Beneath the middle foam blocks of an underwater vehicle, two beams tie the upper frame's long members together. Each beam bears one block.

- Gap between the long members: 940 mm. They are 75 mm high, and the beam lies flush with them top and bottom.
- The block weighs 190 kg and rests on the middle 392 mm. At 3 g in a lift it presses with 5.6 kN; in water it pulls up with 1.8 kN.
- Two M16 tie rods, 110 mm each side of the middle, pass through the beam and clamp the block to it.
- Up to four hose and cable clips hang beneath on M6 screws, 177.5 and 330 mm each side of the middle.
- Sea water at 3,000 m surrounds it. Yearly need: 40.

5.6 kN over the middle of a 940 mm span is a modest load, so a standard 75 × 75 × 6 mm box tube in 6061-T6 will do, sawn square at both ends for welding.

The weakest section is at the tie rods. There, 25 mm holes through top and bottom take sleeves that keep the rods from crushing the tube. The moment at that point is about 0.96 kN m, and what is left of the section sees 37 MPa, without counting the sleeves.

The clip screws thread into the 6 mm bottom wall, one diameter deep, which is enough for hoses.

A sealed tube would collapse at depth. A 10 mm drain in the bottom and a 10 mm vent high in one side, 25 mm from each end, let water in and air out.

The model, in CadQuery:

```python
"""Cross beam."""

import cadquery as cq

SIDES = (1, -1)
BEAM = (75, 75, 6)
TUBE_CORNER = 3
FLOOD_D = 10  # every tube floods and vents at both ends, or the sea would crush it
FLOOD_INSET = 25
SLEEVE = (25, 3.5)  # welded in wherever a bolt passes through a tube, and dressed flush
STRINGER_X = 507.5
HOSE_CLIP = 40
LEAD_CLIP = 25
CLIP_REACH = {d: d / 2 + 10 for d in (HOSE_CLIP, LEAD_CLIP)}  # from the bundle to the screw, which a straight key reaches past the loop
LANE_XS, LEAD_X = (425, 360), 200  # the hoses of the vertical and the corner thrusters, and the electric leads, run fore and aft here
CENTRE_TIE_X = 110

LANE_SCREWS = [(side * (x - CLIP_REACH[HOSE_CLIP]), 0) for side in SIDES for x in LANE_XS]
LEAD_SCREWS = [(side * (LEAD_X - CLIP_REACH[LEAD_CLIP]), 0) for side in SIDES]
length = 2 * STRINGER_X - BEAM[0]
bolts = (-CENTRE_TIE_X, CENTRE_TIE_X)
clips = LANE_SCREWS[1::2] + LEAD_SCREWS
sleeve_d = SLEEVE[0]
inset = FLOOD_INSET

w, h, wall = BEAM
tube = (
    cq.Workplane("XY")
    .box(length, w, h)
    .edges("|X")
    .fillet(TUBE_CORNER)
    .cut(cq.Workplane("XY").box(length, w - 2 * wall, h - 2 * wall))
)

# a drain in the bottom, and a vent just under the top, where no deck or foam lies on it
bottom = cq.Workplane("XY", origin=(0, 0, -h / 2))
flood_xs = [end * (length / 2 - inset) for end in SIDES]
drains = bottom.pushPoints([(x, 0) for x in flood_xs]).circle(FLOOD_D / 2).extrude(wall)
vents = (
    cq.Workplane("XZ", origin=(0, w / 2, 0))
    .pushPoints([(x, (h - FLOOD_D) / 2 - wall - 1) for x in flood_xs])
    .circle(FLOOD_D / 2)
    .extrude(wall)
)
bolt_holes = bottom.pushPoints([(x, 0) for x in bolts]).circle(sleeve_d / 2).extrude(h)
clip_holes = bottom.pushPoints(clips).circle(6 / 2).extrude(wall)

result = tube.cut(drains).cut(vents).cut(bolt_holes).cut(clip_holes)
```
